One reducer raises a shuttle's load through two 10B-1 chains that run off in opposite directions. We need the sprocket that drives both. Datum: the reducer's flange face, distances outward.

- Shaft: 32 mm, shoulder at 5, end at 57, with a key 10 x 8 x 50 and an M12 thread in its end. A washer there clamps the sprocket.
- Chain centrelines at 32.5 and 53.5. Each chain is 19.6 wide over its pins.
- The driven sprockets have 24 teeth and must turn at 7/12 of this one's speed.
- Torque is 252 N·m with full load, shared by both chains, about 3.5 kN of pull each.
- The reducer is bolted behind a plate whose outer face is at 8, with an opening 110 across.

It turns slowly, about 12 rpm, in both directions. 200 a year; greased chains.

The ratio fixes 14 teeth, which gives a pitch radius of 35.7 mm. Both rows are cut on one hub, so a single key drives them and they cannot turn against each other.

I turn the blank from C45, mill the teeth, broach the keyway and harden the teeth. The rows are 21 apart, which leaves 1.4 mm between the chains.

The hub is 52 across. The link plates dip to a radius of 27.4 on the sprocket, so they clear it by 1.4. Over the keyway 6.7 mm of wall remains.

The length is 53, from the shoulder to 1 mm beyond the shaft's end, so the washer presses on the sprocket and not on the shaft. No set screw is needed.

The full length also uses the whole key: 252 N·m at 16 mm radius is 15.8 kN, over 40 x 3 mm, or 131 MPa.

The part in FreeCAD (millimetres):

```python
"""Lift drive sprocket. z = 0 is its outer end, 58 from the reducer's flange face, and z runs inward to the shaft's shoulder."""

import math
import FreeCAD as App
import Part
from FreeCAD import Vector

BOSS_D = 40
KEYWAYS, KEY_PLAY = {32: (10, 19.3), 25: (8, 15.8), 20: (6, 12.8)}, 0.05  # DIN 6885 hub keyways D10: the key's width, and the reach from the axis
CHAIN_10B = (15.875, 10.16, 9.65, 14.7, 1.7, 9, 5.08, 19.6)
LIFT_DRIVE_SPROCKET, DRIVE_ROWS = (CHAIN_10B, 14, 32, 0, 52, 53), (0, 21)  # one hub with a row of teeth for each lift chain
EDGE = 0.5
UP = Vector(0, 0, 1)


def half_section(points):
    """A turned piece's half section through (radius, z)."""
    corners = [Vector(x, 0, z) for x, z in points]
    return Part.Face(Part.makePolygon(corners + corners[:1]))


def keyway(bore, length):
    width, reach = KEYWAYS[bore]
    width += KEY_PLAY
    return Part.makeBox(reach, width, length, Vector(0, -width / 2, 0))


def pitch_radius(chain, teeth):
    return chain[0] / 2 / math.sin(math.pi / teeth)


def tip_radius(chain, teeth):
    return round(pitch_radius(chain, teeth) + 0.28 * chain[1], 1)


def tooth_gap(chain, teeth):
    """ISO 606 gap on the +x axis: its root, and the points (seat's end, flank's middle, flank's end) on its +y side."""
    seat, flank = 0.505 * chain[1] + 0.04, 0.12 * chain[1] * (teeth + 2)
    centre, half = Vector(pitch_radius(chain, teeth), 0, 0), (135 - 90 / teeth) / 2
    out = App.Rotation(UP, -half).multVec(Vector(-1, 0, 0))
    pivot = centre + out * (seat + flank)
    sweep = math.degrees(0.9 * chain[1] / flank)
    middle, tip = [pivot - App.Rotation(UP, angle).multVec(out) * flank for angle in (sweep / 2, sweep)]
    return centre - Vector(seat, 0, 0), (centre + out * seat, middle, tip)


def sprocket_section(chain, teeth, bore, boss, hub_d, length, rows=(0,)):
    """The turned blank, from the bore at z = 0 round the outside."""
    r, tip, hub, width, lead = bore / 2, tip_radius(chain, teeth), hub_d / 2, chain[5], chain[0] / 10
    points = [(r, EDGE), (r + EDGE, 0)] + ([(BOSS_D / 2 - EDGE, 0), (BOSS_D / 2, EDGE), (BOSS_D / 2, boss)] if boss else [])
    for row in rows:
        near, far = boss + row, boss + row + width
        points += ([(hub, near)] if row else []) + [(tip - 4 * lead, near), (tip, near + lead), (tip, far - lead), (tip - 4 * lead, far), (hub, far)]
    return points + [(hub, length - 1), (hub - 1, length), (r + EDGE, length), (r, length - EDGE)]


def sprocket(chain, teeth, bore, boss, hub_d, length, rows=(0,)):
    """Keyway lies toward +x, and a tooth gap toward +y."""
    section = half_section(sprocket_section(chain, teeth, bore, boss, hub_d, length, rows))
    # half a tooth round, the seam falls in a tooth gap and in the keyway
    wheel = section.revolve(Vector(0, 0, 0), UP, 360).rotated(Vector(0, 0, 0), UP, 180 / teeth)

    root, side = tooth_gap(chain, teeth)
    shoulder, middle, tip = side
    low_shoulder, low_middle, low_tip = [Vector(p.x, -p.y, 0) for p in side]
    outline = Part.Wire([
        Part.Arc(low_tip, low_middle, low_shoulder).toShape(),
        Part.Arc(low_shoulder, root, shoulder).toShape(),
        Part.Arc(shoulder, middle, tip).toShape(),
        Part.LineSegment(tip, low_tip).toShape(),
    ])
    gap = Part.Face(outline).extrude(UP * (rows[-1] + chain[5])).translated(UP * boss)
    gaps = [gap.rotated(Vector(0, 0, 0), UP, 90 + i * 360 / teeth) for i in range(teeth)]
    return wheel.cut(gaps).cut(keyway(bore, length)).removeSplitter()


def make_lift_drive_sprocket():
    return sprocket(*LIFT_DRIVE_SPROCKET, DRIVE_ROWS)


result = make_lift_drive_sprocket()
Part.show(result)
```
